- Fixed outer gear and housing of a four-stage gearhead, 22 mm outside. Datum: its front face.
- Planets: 15 teeth, module 0.3, 20°, centred 4.5 mm from the axis. They run between 4.2 and 17.3 mm from the datum.
- Front cover: 14.5 mm spigot, 0.9 mm long; two 2.1 mm pins, 1.7 mm long, at 22.5 and 202.5°.
- Rear adapter: meets the ring at 18.6 mm; 14.55 mm spigot, 0.9 mm long, with a loose plate 14.4 × 0.3 mm ahead of it. Two 2 × 6 mm dowels at 90 and 270° clock it and must stand out 1.5 mm.
- Four M2 screws pass through at 45° and every 90° on. Pins, dowels and screws are on an 18 mm circle.
- Load: 21 N at each of three meshes in the slowest stage, 74 N for a moment.
- Indoor air, greased inside. Yearly need: 20,000.

All four stages have the same planets on the same circle, so one straight tooth form can serve them all. I turn the body from 42CrMo4 tube and broach 45 teeth right through. Thin zinc plating keeps rust off the outside.

Full-height teeth would reach in to 6.45 mm from the axis and could catch the planets' flanks near their roots. I stop the tips at 6.55 mm.

A recess of 14.6 mm at each end takes the spigots. The front one is 1 mm deep and the rear one 1.25 mm, because it also holds the loose plate with 0.05 mm to spare. Both are wider than the tooth roots.

The screws run inside the wall, which keeps the outside at 22 mm. Their 2.2 mm holes leave about 0.8 mm to the tooth roots and 0.9 mm to the outside. The dowels are pressed 4.5 mm deep into 1.98 mm holes; the cover's pins get loose ones.

The model, in FreeCAD:

```python
"""Ring gear."""

import FreeCAD as App
import Part
from FreeCAD import Vector
from math import acos, cos, degrees, pi, radians, sin, tan

M2_CLEAR = 2.2
MODULE = 0.3
PRESSURE_ANGLE = 20
BACKLASH = 0.02
RING_Z = 45
RING_TIP_R = 6.55  # short tips, which clear the planets' roots
PRESS_BORE = 1.98  # reamed, for the 2 mm dowels
CASE_D = 22
RING_L = 18.6
BOLT_R = 9  # case screws, cover's pins and dowels, all on an 18 mm circle
CASE_SCREW_ANGLE = 45
RECESS_D = 14.6
SPIGOT_H = 0.9
PLATE_T = 0.3
PLATE_PLAY = 0.05
FRONT_RECESS, REAR_RECESS = SPIGOT_H + 0.1, SPIGOT_H + PLATE_T + PLATE_PLAY
KEY_DEEP = 2.2
KEY_ANGLE = 22.5
DOWEL_DEEP = 5.5
LEAD_IN = 0.3
SEAM = 0.15


def polar(r, angle):
    return Vector(r * cos(radians(angle)), r * sin(radians(angle)), 0)


def circle_of(r, count, angle=0):
    return [polar(r, angle + 360 * k / count) for k in range(count)]


def teeth(count, inner, outer, thicker):
    """An involute outline between two radii, with a tooth on +X that is so much thicker than half a pitch."""
    pitch = MODULE * count / 2
    base = pitch * cos(radians(PRESSURE_ANGLE))
    involute = lambda r: tan(acos(min(base / r, 1))) - acos(min(base / r, 1))
    half = lambda r: degrees((pi * MODULE / 2 + thicker) / (2 * pitch) + involute(pitch) - involute(r))
    start, step = max(base, inner), 360 / count
    edges = []
    for middle in (k * step for k in range(count)):
        if start > inner:
            edges.append(Part.LineSegment(polar(inner, middle - half(start)), polar(start, middle - half(start))).toShape())
        edges.append(Part.Arc(*[polar(r, middle - half(r)) for r in (start, pitch, outer)]).toShape())
        edges.append(Part.Arc(*[polar(outer, middle + side * half(outer)) for side in (-1, 0, 1)]).toShape())
        edges.append(Part.Arc(*[polar(r, middle + half(r)) for r in (outer, pitch, start)]).toShape())
        if start > inner:
            edges.append(Part.LineSegment(polar(start, middle + half(start)), polar(inner, middle + half(start))).toShape())
        edges.append(Part.Arc(polar(inner, middle + half(start)), polar(inner, middle + step / 2), polar(inner, middle + step - half(start))).toShape())
    return Part.Face(Part.Wire(edges))


def ring_teeth():
    """The room inside the ring, with a tooth gap on +X."""
    return teeth(RING_Z, RING_TIP_R, MODULE * (RING_Z / 2 + 1.25), BACKLASH)


def blind_hole(d, deep):
    """Drilled from z = 0, its mouth chamfered."""
    mouth = Part.makeCone(d / 2 + SEAM, d / 2, SEAM)
    bore = Part.makeCylinder(d / 2, deep - SEAM, Vector(0, 0, SEAM))
    tip = Part.makeCone(d / 2, 0, 0.3 * d, Vector(0, 0, deep))
    return mouth.fuse(bore).fuse(tip)


def edges_at(part, z, radius):
    """The round edges of that radius at that height, about Z."""
    return [e for e in part.Edges if isinstance(e.Curve, Part.Circle)
            and abs(e.Curve.Radius - radius) < 0.05 and (e.Curve.Center - Vector(0, 0, z)).Length < 0.01]


RING_KEYS = circle_of(BOLT_R, 2, KEY_ANGLE)
DOWELS = circle_of(BOLT_R, 2, 90)

ring = Part.makeCylinder(CASE_D / 2, RING_L)
ring = ring.makeChamfer(SEAM, edges_at(ring, 0, CASE_D / 2) + edges_at(ring, RING_L, CASE_D / 2))
ring = ring.cut(ring_teeth().extrude(Vector(0, 0, RING_L)))

# Recesses for the front cover's spigot, and for the retaining plate and the adapter's spigot
for z, deep in ((0, FRONT_RECESS), (RING_L - REAR_RECESS, REAR_RECESS)):
    ring = ring.cut(Part.makeCylinder(RECESS_D / 2, deep, Vector(0, 0, z)))
ring = ring.makeChamfer(LEAD_IN, edges_at(ring, 0, RECESS_D / 2) + edges_at(ring, RING_L, RECESS_D / 2))

# Four holes for the case screws; blind ones for the front cover's pins and for the dowels
for spot in circle_of(BOLT_R, 4, CASE_SCREW_ANGLE):
    ring = ring.cut(Part.makeCylinder(M2_CLEAR / 2, RING_L, spot))
for spot in RING_KEYS:
    ring = ring.cut(blind_hole(M2_CLEAR, KEY_DEEP).translated(spot))
for spot in DOWELS:
    hole = blind_hole(PRESS_BORE, DOWEL_DEEP).rotated(Vector(0, 0, 0), Vector(1, 0, 0), 180)
    ring = ring.cut(hole.translated(spot + Vector(0, 0, RING_L)))

result = ring
Part.show(result)
```
